In a vial gripper, two fingers slide sideways under a vial's cap. This sprung piece must press the cap flat on them, so that the vial hangs upright, and show a sensor that a vial is held.

Datum: the vial's axis, at the level of the held cap's top. The cap arrives from the front, and the finger legs stand 11.2 mm apart.

- Guide: a channel open to the front, from height 15 to 38. It is 2.7 mm wide at the top, with its back wall 2.75 mm behind the axis; draft opens these to 3.1 and 2.95 at the bottom. A cover closes it 3.9 mm in front, drawing in to 3.5 at its ceiling.
- Above: the cover's ceiling at height 50, with a 2.7 mm hole on the axis, 3 mm long.
- Spring: 4 mm outside, 3.4 inside, under that ceiling, 10 mm long at rest and 12.5 free. It gives 0.4 N at rest and 0.72 N on a cap.
- Sensor: a magnetic switch beside the channel at height 24, for a glued-in 3 x 2 mm magnet.

At rest the piece must hang 2 mm below the cap's level, with 5 mm of upward travel between stops. 2,000 a year.

A small sliding piece with a ramp, two stops, a pin and a magnet seat is best moulded in one. Nylon PA6 slides dry and takes the glue that holds the magnet.

The stem is 2.5 mm thick, with 0.2 mm of play at the top of the channel and 0.6 at the bottom of the channel. Foot and head are 4.2 mm wide and can't enter it. The head's underside rests on the channel's top at height 38. The foot's shoulder lies at height 10 and meets the channel's lower end after 5 mm. So the piece carries both its stops.

The flat sole hangs at -2. In front of it the nose rises at 25° by 3 mm, more than the 2 mm that a cap has to lift it, so an arriving cap slides under.

A 2.4 mm pin on the axis centres the spring and runs in the cover's hole. The magnet's 3.1 mm seat is at height 20, 4 mm below the switch, and a cap brings it 2 mm nearer.

The mould parts along the middle plane, with 0.6° of draft each way.

The part in build123d (millimetres):

```python
"""Plunger. Rides up on a cap like a ski and presses it flat on the fingers, so that the vial hangs upright. Its magnet tells the vial sensor that it has risen.
The vial's axis stands at x = 0, y = -22.5, and the held cap's top lies at z = 90. The front is toward -y."""

import math
from build123d import *

X, Y, Z = Vector(1, 0, 0), Vector(0, 1, 0), Vector(0, 0, 1)
LONG_DRAFT = 0.6


def polar(radius, angle, centre=(0, 0)):
    return centre[0] + radius * math.cos(math.radians(angle)), centre[1] + radius * math.sin(math.radians(angle))


MAGNET_SEAT = 3.1
VIAL_Y = -22.5
GRIP_COVER_Z = (100, 141.5)
PLUNGER_Y, PLUNGER_T, PLUNGER_FOOT, PLUNGER_RISE, PLUNGER_GUIDE = (-25.9, -19.9), 2.5, 88, 5, (105, 128)  # a cap raises it by about 2
PLUNGER_PIN, PLUNGER_MAGNET_Z, PLUNGER_SPRING = 2.4, 110, (130, 10, 12.5)  # the spring's seat, fitted and free length
AXES, PLANES = {"X": X, "Y": Y, "Z": Z}, {"X": Plane.YZ, "Y": Plane.XZ, "Z": Plane.XY}


def rect(u0, u1, v0, v1, radius=0):
    with BuildSketch() as sketch:
        with Locations(((u0 + u1) / 2, (v0 + v1) / 2)):
            if radius:
                RectangleRounded(abs(u1 - u0), abs(v1 - v0), radius)
            else:
                Rectangle(abs(u1 - u0), abs(v1 - v0))
    return sketch.sketch.faces()


def discs(places, diameter):
    return [Face(Wire.make_circle(diameter / 2, Plane((u, v, 0)))) for u, v in places]


def outline(points, radius=0):
    """A closed polygon. A point's third number, or else radius, rounds that corner."""
    spots, rounded = [Vector(*p[:2]) for p in points], []
    for k, point in enumerate(points):
        r, here = point[2] if len(point) > 2 else radius, spots[k]
        back, ahead = (spots[k - 1] - here).normalized(), (spots[(k + 1) % len(spots)] - here).normalized()
        half = math.acos(back.dot(ahead)) / 2
        middle = here + (back + ahead).normalized() * (r / math.sin(half) - r) if r else None
        rounded.append((here + back * (r / math.tan(half)), middle, here + ahead * (r / math.tan(half))))
    edges = []
    for (start, middle, end), following in zip(rounded, rounded[1:] + rounded[:1]):
        if middle is not None:
            edges.append(Edge.make_three_point_arc(start, middle, end))
        if (following[0] - end).length > 1e-6:
            edges.append(Edge.make_line(end, following[0]))
    return [Face(Wire(edges))]


def pad(faces, axis, start, end, draft=0, mode=Mode.ADD, blend=0):
    """Extrudes a sketch along an axis, narrowing toward its end, whose edges blend rounds. Sketches read (y, z) on X, (x, z) on Y and (x, y) on Z."""
    way = AXES[axis] * math.copysign(1, end - start)
    placed = [face.moved(Pos(AXES[axis] * start) * PLANES[axis].location) for face in faces]
    placed = [face if face.normal_at().dot(way) > 0 else -face for face in placed]
    if not draft:
        return extrude(placed, amount=abs(end - start), dir=way, mode=mode)
    solids = [Solid.extrude(face, way * abs(end - start)) for face in placed]
    walls = lambda solid: [face for face in solid.faces() if abs(face.normal_at().dot(way)) < 0.5]
    solids = [solid.draft(walls(solid), Plane(AXES[axis] * start, z_dir=way), draft) for solid in solids]
    return add([solid.fillet(blend, solid.faces().sort_by(Axis((0, 0, 0), way))[-1].edges()) if blend else solid for solid in solids], mode=mode)


def pocket(faces, axis, start, end, draft=0, blend=0):
    return pad(faces, axis, start, end, draft, Mode.SUBTRACT, blend)


def spun(profile, at=((0, 0),), axis="Z", mode=Mode.ADD):
    """Revolves a profile of (radius, height) about an axis, at each place."""
    solid = Solid.revolve(outline(profile)[0].moved(Plane.XZ.location), 360, Axis.Z)
    upright = {"X": Rot(0, 90, 0), "Y": Rot(-90, 0, 0), "Z": Rot(0, 0, 0)}[axis]
    add([solid.moved(Pos(PLANES[axis].from_local_coords(place)) * upright) for place in at], mode=mode)


(front, back), (guide_low, guide_top), seat, foot = PLUNGER_Y, PLUNGER_GUIDE, PLUNGER_SPRING[0], PLUNGER_FOOT
nose = polar(7, 180 - 25, (VIAL_Y - 2.5, foot))
ski = [(back, foot), (VIAL_Y - 2.5, foot), nose, (nose[0], nose[1] + 1.5), (front + 1, nose[1] + 2.5), (front + 1, guide_low - PLUNGER_RISE), (back, guide_low - PLUNGER_RISE)]
with BuildPart() as part:
    for side in (-1, 1):
        pad(rect(front, back, guide_low - PLUNGER_RISE - 0.5, seat), "X", 0, side * PLUNGER_T / 2, LONG_DRAFT)
        pad(outline(ski) + rect(front + 0.6, back - 0.2, guide_top, seat), "X", 0, side * 2.1, LONG_DRAFT)  # these two end its travel
    spun([(0, seat - 0.5), (PLUNGER_PIN / 2, seat - 0.5), (PLUNGER_PIN / 2, GRIP_COVER_Z[1] + 1.6), (PLUNGER_PIN / 2 - 0.4, GRIP_COVER_Z[1] + 2), (0, GRIP_COVER_Z[1] + 2)], [(0, VIAL_Y)])
    pocket(discs([(VIAL_Y, PLUNGER_MAGNET_Z)], MAGNET_SEAT), "X", -2, 2)

result = part.part
```
